At each corner of an android's stand, one part joins the frame to a castor and to a folding outrigger. Take x outward from the side rail's outer face and z up from the castor's collar. The rail's underside is at z = 24, and its long edges are rounded to a radius of 2 mm; two M8 screws pass inward through the rail at z = 39 and 69. The castor's M8 stem, 15 mm long, enters upward at x = 11. The outrigger pivots on an M8 clamp bolt at x = -15, beneath the rail, with its 10 mm thick arm against a face at z = 9. It needs stops at x = 0: a face for its heel 9 mm off the middle, and a corner at y = 11. Its foot, spread, stands 164 mm outward and 138 mm along the frame from the pivot, and may push up with 363 N. A lashing eye, M6, goes on the outside at z = 54. Forty a year, for either hand.

The outrigger sets the shape. Its bolt lies under the rail while the castor stands outside, so the part becomes an L: an upright 22 mm square and 81 mm high, with a toe reaching 29 mm inward beneath the rail.

The toe fills the height from z = 9 to 24, so it is 15 mm thick. At its root the foot's load bends it with 363 x 149 / 825 = 66 MPa and twists it with 363 x 138 / 1,140 = 44 MPa, together about 100 MPa. Aluminium 6061-T6 yields near 240. A 1.5 mm fillet eases the inside corner.

The upright runs down to z = 0, 9 mm past the toe, so its inner face and edges stop the outrigger without added pieces. Being symmetrical about y = 0, one block fits all four corners.

It is milled from bar. The frame screws sit in counterbores 8.5 mm deep, and the stem, eye and clamp threads are cut straight into the block.

CAD program (OpenSCAD, mm):

```openscad
// Castor block. The rail lies at x = 0, the castor's collar at z = 0.

$fn = 96;
eps = 0.01;

PROFILE = [30, 60];
FRAME_Z = 85;
CORE_Z = [FRAME_Z + PROFILE[1] / 4, FRAME_Z + 3 * PROFILE[1] / 4];
CASTOR_HIGH = 61;
CASTOR_STEM = 15;
CASTOR_BLOCK = 22;
CASTOR_BLOCK_TOP = 142;
EYE_BOLT_Z = 115;

// toe of a castor block: it reaches under the side rail and carries an outrigger
TOE_LONG = 29;
TOE_THICK = 15;
TOE_ROOT = 1.5;
TOE_PIVOT = 15;

// [thread, size]
PITCH = [[6, 1], [8, 1.25]];
CLEAR = [[6, 6.6], [8, 9]];
COUNTERBORE = [[6, 11], [8, 14]];
DRILL_POINT = 0.3;  // height of a 118 degree point for each millimetre of diameter

w = CASTOR_BLOCK;
tall = CASTOR_BLOCK_TOP - CASTOR_HIGH;
ledge = FRAME_Z - CASTOR_HIGH;
r = TOE_ROOT;

// The holes start at the origin and run up along z.

// A plain hole.
module bore(d, depth) {
    translate([0, 0, -eps])
        cylinder(d = d, h = depth + eps);
}

// A blind tapped hole: the thread, two pitches of tap drill, and the drill's point.
module tap(m, depth) {
    core = m - lookup(m, PITCH);
    bottom = depth + 2 * lookup(m, PITCH);
    rotate_extrude()
        polygon([
            [0, -eps], [m / 2, -eps], [m / 2, depth], [core / 2, depth],
            [core / 2, bottom], [0, bottom + DRILL_POINT * core]
        ]);
}

// A clearance hole with a counterbore for a cap screw.
module sunk(m, head, depth) {
    bore(lookup(m, COUNTERBORE), head);
    bore(lookup(m, CLEAR), depth);
}

// Places a hole in the outer face, running towards the rail.
module from_outside(z) {
    translate([w, 0, z])
        rotate([0, -90, 0])
            children();
}

module upright() {
    rotate([90, 0, 90])
        linear_extrude(w)
            offset(r = 3) offset(delta = -3)
                translate([-w / 2, 0])
                    square([w, tall]);
}

module toe() {
    rotate([90, 0, 0])
        linear_extrude(w, center = true)
            offset(r = -r) offset(delta = r)
                polygon([
                    [-TOE_LONG, ledge - TOE_THICK], [w, ledge - TOE_THICK],
                    [w, ledge + 2 * r], [0, ledge + 2 * r],
                    [0, ledge], [-TOE_LONG, ledge]
                ]);
}

difference() {
    union() {
        upright();
        toe();
    }
    translate([-TOE_PIVOT, 0, ledge - TOE_THICK])
        bore(8, TOE_THICK + eps);
    for (z = CORE_Z)
        from_outside(z - CASTOR_HIGH)
            sunk(8, 8.5, w + eps);
    from_outside(EYE_BOLT_Z - CASTOR_HIGH)
        tap(6, 11.5);
    translate([w / 2, 0, 0])
        tap(8, CASTOR_STEM + 2);
}
```
